- One of two supports that hang a cooling coil from the lid of a water tank, at opposite sides of the coil.
- Datum: the lid's flat underside, z 0, stainless steel 304, 1.2 mm thick.
- The coil is 9.52 mm stainless tube in straight, level runs. Their centres lie 11 mm apart: from z −51 to −106 on one side, from −56.5 to −100.5 on the other. One design must serve both sides.
- It stands against the inner side of the runs and must hold each of them at its spacing.
- Tank floor at z −114.6. A hand opening in the lid begins 53 mm inward.
- Load: 5 N of coil, and knocks when the lid is lowered in.
- Always wet: water with up to 30% glycol, 5 to 40 °C.
- 800 a year.

Lid and coil are stainless, and the joints stay wet, so the stay is 304 as well and can be TIG welded to both without a foreign metal in the tank.

It is a plain angle, laser cut from 1.2 mm sheet and folded once. The long leg reaches 110 mm down. That is 4 mm past the centre of the lowest run, so every run on either side can be tacked to it, and 4.6 mm of clearance remains over the tank floor. No notches mark the runs, which is why the same piece fits both sides.

The leg is 30 mm wide. Hanging 5 N from it makes a pull of only 5 / (30 × 1.2) = 0.14 MPa. The centres of the runs lie 9.52 / 2 + 0.6 = 5.36 mm to one side of the sheet's middle, which adds 5 × 5.36 / (30 × 1.2² / 6) = 3.7 MPa of bending. 304 yields at about 200 MPa, so the width serves the welds and stiffness along the runs. The short leg, 20 mm, turns inward under the lid and ends 33 mm before the hand opening.

The laser leaves square edges, and a hand reaching into the tank can be cut on them. So the flat blank is deburred, and all its edges and corners are broken by 0.2 mm on both faces, before it is folded and welded in. The model shows them square, with a note of the break.

The model, in build123d:

```python
"""Coil stay. Hangs from the lid along the inside of the turns."""

from build123d import *

UP = (0, 0, 1)
T = 1.2
FLANGE = 20
TOE = 15
COIL_Z = 411
COIL_PITCH = 11
COIL_TURNS = 5
RIM_Z = 460
SQUEEZED = 2
LID_Z = RIM_Z + SQUEEZED
plane = Plane.XZ
line = [(0, COIL_Z - COIL_TURNS * COIL_PITCH - 4 - LID_Z), (0, 0), (-FLANGE, 0)]
start = -TOE
end = TOE
t = T

points = [Vector(point) for point in line]
lefts = [Vector(UP).cross(b - a).normalized() for a, b in zip(points, points[1:])]
backs = [point + (a + b) * t / (1 + a.dot(b)) for point, a, b in zip(points, lefts[:1] + lefts, lefts + lefts[-1:])]
# All edges and corners are deburred and broken by 0.2 on the flat blank; they are drawn square
with BuildPart() as strip:
    with BuildSketch(plane.offset(-end if plane == Plane.XZ else start)) as section:
        Polygon(*points, *backs[::-1], align=None)
        for point, back, a, b in zip(points[1:], backs[1:], lefts, lefts[1:]):
            for corner, radius in zip((point, back), (2 * t, t) if a.cross(b).Z > 0 else (t, 2 * t)):
                fillet(section.vertices().sort_by_distance(corner)[0], radius)
    extrude(amount=end - start, dir=plane.z_dir)

result = strip.part
```
